This is the front half of a toy robot's hollow left arm, split in a plane through the shoulder axis; x runs outward from the body's shoulder face, y up the arm away from the hand, z up from the split. The body offers a 12.3 mm bore through a 4.1 mm wall, two rubber pads, in front and behind, pressing on whatever turns there, and a stop face 3.56 mm from the axis, from 7.5 mm out, which in the raised position slopes 6 degrees to the split; the hand's neck, 18.4 wide and 8.8 high in this half, enters at (14.8, -54.9), turned 30 degrees inward, and two 0.9 mm leads pass from shoulder to hand. The other half brings 2.6 x 8 screws at (17, -4) and (30, -36) and 1.8 mm pins at (9, 15), (17.8, -24.6), (9.1, -41.2), (28.5, -52.4) and (45.9, -21.2), and a solid shoulder lug, a quarter disc of 13.5 mm radius and 3.7 wide, that lies against the split on the hand's side of the axis, a 9.6 mm disc with a 2 mm peg sits at (26.1, -20.7), the hand sees 90 N outward or, 75 mm from the axis, 50 N against the stop, and 100,000 are made yearly.

The shoulder decides this part. Half a 12 mm spigot passes the body's bore, and a flange of 8 mm radius, 4.2 thick, holds it from behind. A 5 mm bore takes the leads. The outward pull bends the wall that carries the spigot, so that wall is 3 mm thick while most of the rest is 1.4.

A lug on the flange reaches 13.5 mm from the axis. Its face is cut at the stop's 6 degrees, so it lands flat. With 50 N at 75 mm, the lug sees 50 x 75/10.3 = 364 N over about 20 mm², or 18 MPa of pressure on its face. Alone it would snap: it is 3.7 mm wide and 2.7 mm thick at the flange, and 364 x 2.7/(3.7 x 2.7²/6) is some 220 MPa, where ABS yields near 40. The other half's lug lies flat behind it and takes the load: it is 10.9 mm deep at the flange, and 364 x 2.7/(3.7 x 10.9²/6) is only 13 MPa. So the two must meet at the split without a gap.

I mould it in ABS. Spigot and wrist are half-round at the split, so no side core is needed. Two bosses with 2.1 mm pilots take the screws, and five holes of 1.9 mm take the pins. The disc sits in a shallow round seat with a 2.15 mm hole for its peg.

The part in build123d (millimetres):

```python
"""Left arm top."""

from functools import cache
from math import atan2, ceil, cos, dist, hypot, pi, radians, sin, tan
from build123d import *

WALL = 1.5
ARM_WALL = 1.4
DRAFT, PIN_DRAFT, RIB_DRAFT = 1.5, 0.8, 0.6
SHUT_OFF = 5  # the lean of a core's end where it shuts on the cavity
BEYOND = 62  # a depth outside every shell
DENT_R = 2.6
DENT_DEEP = 0.45
ARM_SWING = 36  # ahead of hanging straight down
ROOT_R, JOINT_GAP = 13, 0.3
UPPER_ARM = (((4.6, -17.5, 14.6, 14, 2.2), (9, -16.4, 20.6, 14.3, 2.2), (17, -12, 26.4, 14, 2.2), (27, -4.6, 29, 12.8, 2.2), (35, 5, 28.5, 10, 2.2),
              (39.5, 13, 25, 5, 2.2)),)
PAULDRON = ((-26, 1), (6, 1), (17.6, 14.6), (12.4, 22.2), (12.2, 34, 3), (17, 45), (-26, 45))
PAULDRON_UNDER = ((-26, 1), (16, 1), (21, 10.5), *PAULDRON[3:])
UNDER_DEEPER = 1.12, 1.17  # the lower half of the upper arm and of the forearm
PAULDRON_PLATE = ((-24, 10.8), (2, 8.9), (8.4, 16.4), (5.9, 23.6), (7.5, 32), (3, 42), (-24, 20))
PAULDRON_RISE = 1.8
FIN, FIN_HALF = ((7.6, 14), (28, 2), (30.8, 8), (23.8, 20.8, 6), (15, 29)), 2
STUD_AT = (26.1, -20.7)
STUD_D = 9.6
STUD_SEAT = 12.6
ARM_DENTS = ((19.6, 17.8), (20.6, 34))
WRIST_AT, WRIST_TURN = (14.8, -54.9), -30
FOREARM = (((0, -13, 12.6, 12.3, 2.1), (4.4, -13.5, 12.7, 12.6, 2.1)),
           ((5, -13.9, 13.1, 13, 2.1), (17.5, -15.8, 13.2, 13.2, 2.1), (27.5, -14.3, 12.8, 12.6, 2.1), (35.5, -9.2, 13.6, 11.2, 2.1), (42.5, -3.2, 13.7, 9, 2.1),
            (47.2, 0, 12.2, 6.7, 2.1), (50.2, 2.6, 9.6, 3.9, 2.1), (51.1, 4.8, 7.4, 1.2, 2.1)))
FOREARM_PLATE = ((-7, 9), (6, 7.6), (7.4, 18), (7.6, 30, 3), (1.4, 25, 4), (-6.8, 20.6))
ELBOW_GUARD = ((-20, 23), (-7, 22.4, 4), (1, 26.8, 4), (8.4, 34, 4), (20, 28), (20, 58), (-20, 58))
FOREARM_RIB, RIB_START, RIB_PITCH, RIB_COUNT = ((9.4, 2.2, 0.8), (17, -2.6), (17, 0.4), (9.4, 5.2, 0.8)), 8, 4, 5
CUFF_HALF = 9.2
CUFF_HIGH = 8.8
PILOT = 2.1
CLEAR = 2.9
BOSS = 5.4
WELL = 5.6
PILOT_DEEP, SOCKET_DEEP, WELL_FLOOR, WELL_WALL = 11, 1.2, 1.6, 1.3
ARM_SCREWS = ((17, -4, 2.5), (30, -36, 0.5))
SEAM_PIN = 1.8
SEAM_PIN_LENGTH = 3
SEAM_HOLE = 1.9
SEAM_BOSS = 3.8
SEAM_SLOT = 0.6  # how much longer a slotted hole is than a round one; this part's holes are all round
UPPER_ARM_PINS, FOREARM_PINS = ((9, 15), (17.8, -24.6)), ((-11.8, 9), (10.6, 9), (10.1, 44.8))  # the second stiffens the crook of the elbow
PEG_HOLE = 2.15
END_PLAY = 0.08
SPIGOT_R, SPIGOT_BORE, SPIGOT_FLANGE, SPIGOT_FLANGE_THICK, CHEEK, ARM_RANGE = 6, 2.5, 8, 4.2, 4.1, 60
ROOT_WALL = 3  # the arm's end wall, which carries the spigot when the arm is pulled outward
SHOULDER_LUG = 13.5
STOP_AT = 3.5
WRIST = Pos(*WRIST_AT) * Rot(0, 0, WRIST_TURN)
ALONG_X = Rot(0, 0, -90)


def deepened(runs, factor, more=0.0):
    """The same rows with other depths."""
    return tuple(tuple((*row[:3], factor * row[3] + more, row[4]) for row in run) for run in runs)


def eased(run):
    """Rows at even steps on a curve that passes through the given ones and never overshoots them."""
    if len(run) == 2:
        return list(run)
    spans = list(zip(run, run[1:]))
    steps = [hypot(b[0] - a[0], max(abs(v - u) for u, v in zip(a[1:4], b[1:4]))) for a, b in spans]
    rates = [[(v - u) / h for u, v in zip(a, b)] for (a, b), h in zip(spans, steps)]
    slopes = [rates[0], *([2 * p * q / (p + q) if p * q > 0 else 0 for p, q in zip(a, b)] for a, b in zip(rates, rates[1:])), rates[-1]]
    rows, count = [], max(round(sum(steps) / 4), 6)
    for i in range(count + 1):
        s, k = i * sum(steps) / count, 0
        while k < len(steps) - 1 and s > steps[k]:
            s, k = s - steps[k], k + 1
        t, h = s / steps[k], steps[k]
        rows.append(tuple((1 + 2 * t) * (1 - t) ** 2 * a + t * (1 - t) ** 2 * h * p + t * t * (3 - 2 * t) * b + t * t * (t - 1) * h * q
                          for a, b, p, q in zip(run[k], run[k + 1], slopes[k], slopes[k + 1])))
    return rows


@cache
def laid(runs, grow):
    """The runs of rows of a body whose whole surface is moved out by grow."""
    runs = [eased(run) for run in runs]
    chain = [row for run in runs for row in run]
    leans = [pi / 2, *(atan2(b[3] - a[3], b[0] - a[0]) for a, b in zip(chain, chain[1:])), -pi / 2]
    shifts = [-grow * (sin(a) + sin(b)) / (1 + cos(a - b)) for a, b in zip(leans, leans[1:])]
    shifts[0], shifts[-1] = -grow, grow
    moved = []
    for run in runs:
        rows = []
        for k, row in enumerate(run):
            a, b, shift = run[max(k - 1, 0)], run[min(k + 1, len(run) - 1)], shifts.pop(0)
            rates = [(v - u) / (b[0] - a[0]) for u, v in zip(a[1:4], b[1:4])]
            rows.append((row[0] + shift, *(v + shift * r + way * grow * hypot(1, r) for v, r, way in zip(row[1:4], rates, (-1, 1, 1))), row[4]))
        moved.append([r for r in rows if r[2] - r[1] > 1 and r[3] > 0.5 and (r in (rows[0], rows[-1]) or rows[0][0] < r[0] < rows[-1][0])])
    return moved


def arch(y, x0, x1, high, full, lean):
    """A section over the seam, drafted at its feet. full: 2 is half an ellipse, 4 nearly square."""
    k, mid = (8 * 2 ** (-1 / full) - 4) / 3, (x0 + x1) / 2
    half, slope = (x1 - x0) / 2, k * high * tan(radians(DRAFT))
    poles = [(-half, 0), (slope - half, k * high), (-k * half, high), (k * half, high), (half - slope, k * high), (half, 0)]
    return Edge.make_bspline([(mid + x, y + lean * z, z) for x, z in poles], [0, 0, 0, 0, 1, 1, 2, 2, 2, 2], 3)


@cache
def hull(runs, grow=0.0):
    """Half a body, lofted along y through its rows and standing on the seam. Both ends have draft."""
    runs = laid(runs, grow)
    low, top = runs[0][0][0], runs[-1][-1][0]
    arches = [[arch(*row, tan(radians(0.7)) * (low + top - 2 * row[0]) / (top - low)) for row in run] for run in runs]
    steps = [[a[-1], b[0]] for a, b in zip(arches, arches[1:])]
    skins = [Shell.make_loft([Wire([edge]) for edge in run], ruled=len(run) == 2).face() for run in arches + steps]
    ends = [arches[0][0], arches[-1][-1]]
    feet = [Edge.make_line(end @ 0, end @ 1) for end in ends]
    rim = [edge for skin in skins for edge in skin.edges() if abs((edge @ 0.5).Z) < 1e-4]
    return Solid(Shell([*skins, *(Face(Wire(pair)) for pair in zip(ends, feet)), Face(Wire(rim + feet))]))


def row_at(runs, grow, y):
    """That body's row at y."""
    rows = [row for run in laid(runs, grow) for row in run]
    y = min(max(y, rows[0][0]), rows[-1][0])
    a, b = next(pair for pair in zip(rows, rows[1:]) if pair[1][0] >= y)
    return [u + (v - u) * (y - a[0]) / (b[0] - a[0]) for u, v in zip(a, b)]


def depth(runs, grow, x, y):
    """How far that body's surface stands over the seam at x, y; beside the body it falls below the seam."""
    _, x0, x1, high, full = row_at(runs, grow, y)
    left = 1 - abs((2 * x - x0 - x1) / (x1 - x0)) ** full
    return high * left ** (1 / full) if left > 0 else -4


def dent(runs, x, y):
    """A ball that leaves a shallow round dent in a body's surface."""
    slopes = [depth(runs, 0, x - dx, y - dy) - depth(runs, 0, x + dx, y + dy) for dx, dy in ((0.5, 0), (0, 0.5))]
    centre = Vector(x, y, depth(runs, 0, x, y)) + Vector(*slopes, 1).normalized() * (DENT_R - DENT_DEEP)
    return Solid.make_sphere(DENT_R, Plane(centre, x_dir=(0, 0, 1), z_dir=(0, 1, 0)))


def whole(outline):
    """The corners of an outline, anticlockwise, with its mirrored half if it starts and ends on x = 0."""
    corners = [(*corner, 1.2)[:3] for corner in outline]
    if corners[0][0] == corners[-1][0] == 0:
        corners += [(-x, y, size) for x, y, size in corners[-2:0:-1]]
    return corners


def inset(outline, by):
    """The outline moved inward."""
    corners, moved = whole(outline), []
    for a, b, c in zip(corners[-1:] + corners, corners, corners[1:] + corners[:1]):
        p, q = atan2(b[1] - a[1], b[0] - a[0]), atan2(c[1] - b[1], c[0] - b[0])
        mitre = by / (1 + cos(p - q))
        moved.append((b[0] - mitre * (sin(p) + sin(q)), b[1] + mitre * (cos(p) + cos(q)), max(b[2] - by * sin(q - p), 0.3)))
    return moved


def ring(outline, by, z):
    """The poles of the outline's sides and round corners, moved inward, at a height z or z(x, y)."""
    drawn, corners, curves = whole(outline), inset(outline, by), []
    height = z if callable(z) else lambda x, y: z
    between = lambda a, b, t: (a[0] + (b[0] - a[0]) * t, a[1] + (b[1] - a[1]) * t)
    lifted = lambda point: Vector(*point, height(*point))
    share = lambda a, b: min(a[2] / dist(a[:2], b[:2]), 0.45)
    for k, (a, b, c) in enumerate(zip(corners, corners[1:] + corners, corners[2:] + corners)):
        first, last = share(a, b), 1 - share(b, a)
        count = ceil(dist(drawn[k][:2], drawn[(k + 1) % len(drawn)][:2]) / 24)
        for i in range(count):
            p, q, r, s = (lifted(between(a, b, first + (last - first) * (i + j / 3) / count)) for j in range(4))
            curves.append([p, (q * 18 - p * 5 - r * 9 + s * 2) / 6, (r * 18 - s * 5 - q * 9 + p * 2) / 6, s])
        curves.append([s, lifted(b[:2]), lifted(between(b, c, share(b, c)))])
    return curves


def skinned(*bands):
    """A solid of bands, each ruled between two rings or curved through three; the first and the last ring are flat."""
    walls = [Face.make_bezier_surface(poles) for band in bands for poles in zip(*band)]
    caps = [Face(Wire([Edge.make_bezier(*poles) for poles in curves])) for curves in (bands[0][0], bands[-1][-1])]
    return Solid(Shell(walls + caps))


def stack(outline, *levels):
    """A solid ruled through rings of (inset, height)."""
    rings = [ring(outline, *level) for level in levels]
    return skinned(*zip(rings, rings[1:]))


def stencil(outline, runs, low, high, bevel=0.9, by=0.0):
    """The outline carried through a body along the pull, bevelled between its surfaces low and high."""
    top = max(row[3] for run in runs for row in run) + high + 8
    under = lambda x, y: depth(runs, low - 0.3, x, y) - 0.7
    over = lambda x, y: depth(runs, high + 0.3, x, y) + 0.7
    return stack(outline, (by - 0.15, -14), (by, under), (by + bevel, over), (by + bevel + 0.4, top))


@cache
def plated(runs, low, *layers):
    """A body's surface low with plates on it that follow it: layers of (rise, bevel, outlines), the lowest first."""
    with BuildPart() as body:
        add(hull(runs, low))
        for high, bevel, outlines in layers:
            add([stencil(outline, runs, low, high, bevel, -0.25 * bevel) for outline in outlines])
            add(hull(runs, high), mode=Mode.INTERSECT)
            low = high
    return body.part


def barrel(*steps):
    """Half a turned body along y, from steps of (from, to, radius) whose end faces have draft."""
    with BuildPart() as part:
        for start, end, radius in steps:
            roll = Solid.make_cylinder(radius, end - start + 2, Plane((0, start - 1, 0), x_dir=(0, 0, -1), z_dir=(0, 1, 0)))
            add(roll & rib(-radius - 1, radius + 1, start, end, 0, radius + 1, lean=-RIB_DRAFT))
    return part.part


def post(x, y, tip, root, d, lean=RIB_DRAFT):
    """A round post or hole, d across at its tip and wider toward its root."""
    plane, high = Plane((x, y, tip), z_dir=(0, 0, root - tip)), abs(root - tip)
    return Solid.make_cone(d / 2, d / 2 + high * tan(radians(lean)), high, plane) if lean else Solid.make_cylinder(d / 2, high, plane)


def pin(x, y, start, end, d):
    return post(x, y, start, end, d, 0)


def rib(x0, x1, y0, y1, tip, root, corner=0.0, lean=RIB_DRAFT):
    """A rib or pocket of these sizes at its tip, and wider toward its root."""
    plane = Plane(((x0 + x1) / 2, (y0 + y1) / 2, tip), x_dir=(1, 0, 0), z_dir=(0, 0, tip - root))
    with BuildPart() as part:
        with BuildSketch(plane) as plan:
            Rectangle(abs(x1 - x0), abs(y1 - y0))
            if corner:
                fillet(plan.vertices(), corner)
        extrude(amount=-abs(root - tip))
        if lean:
            draft(part.faces().filter_by(Axis.Z, reverse=True), plane, lean)
    return part.part


def pilot(x, y, mouth, end, d):
    """The drafted hole for a tapping screw; it has the diameter d where the thread grips."""
    return post(x, y, end, mouth, d - 2 * (abs(end - mouth) - 3) * tan(radians(RIB_DRAFT)))


def lead_in(z, way, d, size=0.3, at=(0, 0)):
    """The chamfer at the mouth of a bore; way points into it."""
    return Solid.make_cone(d / 2 + size, d / 2 - 0.1, size + 0.1, Plane((*at, z), z_dir=(0, 0, way)))


def bosses(screws):
    return [post(x, y, end, BEYOND, BOSS) - pilot(x, y, end, end + PILOT_DEEP, PILOT) for x, y, end in screws]


def wells(screws):
    """In the other shell, a well takes each screw's head."""
    return [post(x, y, WELL_FLOOR - end, BEYOND, WELL) for x, y, end in screws]


def well_walls(screws, root):
    """The wells cross the seam, and a socket in the end of each locates the boss."""
    return [post(x, y, -end - SOCKET_DEEP, root, WELL + 2 * WELL_WALL) for x, y, end in screws]


def well_sockets(screws):
    socket = lambda x, y, end: pin(x, y, -end - SOCKET_DEEP, -end, BOSS + 0.25).fuse(lead_in(-end - SOCKET_DEEP, 1, BOSS + 0.25, 0.5, (x, y)))
    return [socket(x, y, end).fuse(pin(x, y, -end, WELL_FLOOR - end, CLEAR)) for x, y, end in screws]


def seam_pins(places):
    """Each stands out over the seam, with a pointed end."""
    tip = lambda x, y: Solid.make_cone(SEAM_PIN / 2 - 0.4, SEAM_PIN / 2, 0.8, Plane((x, y, -SEAM_PIN_LENGTH)))
    return [pin(x, y, 0.8 - SEAM_PIN_LENGTH, 0, SEAM_PIN).fuse(tip(x, y)) for x, y in places]


def oval(x, y, tip, root, d, longer):
    """A post or hole, d across at its tip and so much longer along y."""
    if not longer:
        return post(x, y, tip, root, d, PIN_DRAFT)
    with BuildPart() as part:
        for z in (tip, root):
            with BuildSketch(Plane((x, y, z))):
                SlotCenterToCenter(longer, d + 2 * abs(z - tip) * tan(radians(PIN_DRAFT)), rotation=90)
        loft(ruled=True)
    return part.part


def seam_bosses(places, holed, slotted=()):
    """Under each pin, and in the other half round its hole; they run along the wall until they meet it."""
    return [oval(*at, 0, BEYOND, SEAM_BOSS, SEAM_SLOT * (at in slotted)) if holed else post(*at, 0, BEYOND, SEAM_PIN + 1.2, PIN_DRAFT) for at in places]


def seam_holes(places, slotted=()):
    return [oval(*at, SEAM_PIN_LENGTH + 1, 0, SEAM_HOLE, SEAM_SLOT * (at in slotted)) for at in places]


def hollowed(outside, inside):
    """A moulding: what the cavity forms, less what the core forms."""
    with BuildPart() as part:
        add(outside)
        add(inside, mode=Mode.SUBTRACT)
    return part.part


def above(height, lean=RIB_DRAFT):
    """A level cut through a half shell, with draft."""
    return Plane((0, height, 0), z_dir=(0, 1, -tan(radians(lean))))


def cuff(start, end, more):
    """The fist's neck, a little square so that it can't turn in the wrist."""
    return hull((tuple((y, -CUFF_HALF - more, CUFF_HALF + more, CUFF_HIGH + more, 2.25) for y in (start, end)),))


ARM_PINS = [*UPPER_ARM_PINS, *(tuple((WRIST * Pos(*at)).position)[:2] for at in FOREARM_PINS)]


def shoulder_lug(upper):
    """Half the lug on the spigot's flange. At the end of the swing its face lies flat on the shell's rib."""
    slant, flange = radians(90 - ARM_RANGE - (ARM_SWING if upper else -ARM_SWING)), -CHEEK - END_PLAY
    normal = Vector(0, sin(slant), cos(slant))
    with BuildPart() as lug:
        add(ALONG_X * barrel((flange - SPIGOT_FLANGE_THICK + 0.15, flange - 0.35, SHOULDER_LUG)))
        split(bisect_by=Plane(normal * STOP_AT, z_dir=-normal))
        split(bisect_by=Plane.XZ.offset(-1))
    return lug.part


@cache
def arm_form(upper):
    """Half the left arm, drawn above its seam: the upper half, or the mirror image of the lower."""
    ribs = tuple(tuple((x, y + RIB_START + k * RIB_PITCH, *size) for x, y, *size in FOREARM_RIB) for k in range(RIB_COUNT))
    flange, pauldron = -CHEEK - END_PLAY, PAULDRON if upper else PAULDRON_UNDER
    arm, forearm = (runs if upper else deepened(runs, factor) for runs, factor in zip((UPPER_ARM, FOREARM), UNDER_DEEPER))
    with BuildPart() as outside:
        add(ALONG_X * plated(arm, 0, (PAULDRON_RISE, 1.4, (pauldron,)), (PAULDRON_RISE + 0.6, 0.8, (PAULDRON_PLATE,))))
        add(ALONG_X * barrel((JOINT_GAP, 8, ROOT_R), (flange - 1, 1, SPIGOT_R), (flange - SPIGOT_FLANGE_THICK, flange, SPIGOT_FLANGE)))
        add(shoulder_lug(upper))
        add(WRIST * plated(forearm, 0, *(((0.6, 0.8, (FOREARM_PLATE,)),) if upper else ()), (1.2, 0.7, (*ribs, ELBOW_GUARD))))
        add(stack(FIN, (0, 0), (0.1, FIN_HALF - 0.7), (0.8, FIN_HALF)))
        if upper:
            add(post(*STUD_AT, STUD_SEAT, 6, STUD_D + 1.6, 8))
            add(post(*STUD_AT, STUD_SEAT, 20, STUD_D + 0.6, 10), mode=Mode.SUBTRACT)
            add(pin(*STUD_AT, STUD_SEAT - WALL - 0.2, 20, PEG_HOLE), mode=Mode.SUBTRACT)
            add([ALONG_X * dent(UPPER_ARM, *at) for at in ARM_DENTS], mode=Mode.SUBTRACT)
        else:
            add([*well_walls(ARM_SCREWS, 0), *seam_pins(ARM_PINS)])
            add(wells(ARM_SCREWS), mode=Mode.SUBTRACT)
    with BuildPart() as inside:
        add(ALONG_X * plated(arm, -ARM_WALL, (PAULDRON_RISE - ARM_WALL, 1, (tuple(inset(PAULDRON, 2)),))))
        add(ALONG_X * barrel((JOINT_GAP + ROOT_WALL, 9, ROOT_R - 1.7), (flange - SPIGOT_FLANGE_THICK - 0.2, ROOT_WALL + WALL, SPIGOT_BORE)))
        add(WRIST * hull(forearm, -ARM_WALL))
        add(WRIST * cuff(-2, ARM_WALL + 0.6, 0.1).split(above(-1, SHUT_OFF)))
        add(seam_bosses(ARM_PINS, upper), mode=Mode.SUBTRACT)
        if upper:
            add(post(*STUD_AT, STUD_SEAT - WALL, 0, STUD_D - 2))
            add(bosses(ARM_SCREWS), mode=Mode.SUBTRACT)
            add(seam_holes(ARM_PINS))
        else:
            add(well_walls(ARM_SCREWS, BEYOND), mode=Mode.SUBTRACT)
            add(well_sockets(ARM_SCREWS))
    return outside.part, inside.part


@cache
def make_left_arm_top():
    return hollowed(*arm_form(True))


result = make_left_arm_top()
```
